The main brush of a floor robot is a roller with rows of bristles and, between them, two wiping blades that beat fine dust loose; this is one blade. The roller turns at 1,370 rpm with its axis 20 mm above the floor, in a chamber of 21.7 mm radius. The blade sits in a V-shaped groove 140 mm long and 1.8 mm wide, whose floor is 7.8 mm and whose mouth 10.5 mm from the axis. The V's middle trails its ends by 9 mm. The blade must touch hard floors lightly along its length and be replaceable without glue. 100,000 a year, in grit and damp dust.

A blade that strikes the floor 23 times a second has to be soft and hard-wearing, so it is moulded in TPE. It follows the groove's V. Its ends touch first, so the contact runs along the blade instead of slapping, and dirt is herded to the middle.

The blade is 2.05 mm thick, 0.25 mm more than the groove, and this squeeze alone holds it. It weighs about 3.6 g, so the spin pulls with only 0.0036 x 143² x 0.014 = 1 N.

Its edge is straight, 20.4 mm from the axis. Because of the V, the true radius grows to 21.1 mm at the ends and in the middle, so the bite on the floor lies between 0.4 and 1.1 mm, and at least 0.5 mm of air remains in the chamber. The mould parts along the V, with the gate on the root, where the groove hides it.

The model, in build123d:

```python
"""Roller blade."""

from build123d import *

DRAFT = 0.6
ROW_L = 140
ROW_V = 4.5
ROW_T = 1.8
ROW_ROOT = 7.8
ROW_TIP = 20.4


def outline(points, r=0):
    """A polygon; a point (x, y, "arc") is the middle of an arc between its neighbours."""
    with BuildSketch() as sketch:
        with BuildLine():
            for before, here, after in zip([points[-1], *points], points, [*points[1:], points[0]]):
                if len(here) == 3:
                    ThreePointArc(before, here[:2], after)
                elif len(after) == 2:
                    Line(here, after)
        make_face()
        if r:
            fillet(sketch.vertices(), r)
    return sketch.sketch


def prism(sketch, z0, z1, draft=DRAFT):
    """The sketch stands at z0 and runs to z1. It narrows on the way by the draft, or widens if that is negative."""
    [face] = sketch.faces()
    solid = Solid.extrude(Pos(0, 0, z0) * face, (0, 0, z1 - z0))
    walls = [f for f in solid.faces() if abs(f.normal_at().Z) < 0.5]
    return solid.draft(walls, Plane((0, 0, z0), z_dir=(0, 0, z1 - z0)), draft) if draft else solid


def pad(sketches, z0, z1, draft=DRAFT, mode=Mode.ADD):
    add([prism(s, z0, z1, draft) for s in (sketches if isinstance(sketches, list) else [sketches])], mode=mode)


def chevron(thickness, length=ROW_L):
    h, t = length / 2, thickness / 2
    return outline([(-h, -ROW_V - t), (0, ROW_V - t), (h, -ROW_V - t), (h, -ROW_V + t), (0, ROW_V + t), (-h, -ROW_V + t)])


with BuildPart() as blade:
    pad(chevron(ROW_T + 0.25), ROW_ROOT, ROW_TIP, 0)  # squeezed into its groove

result = blade.part
```
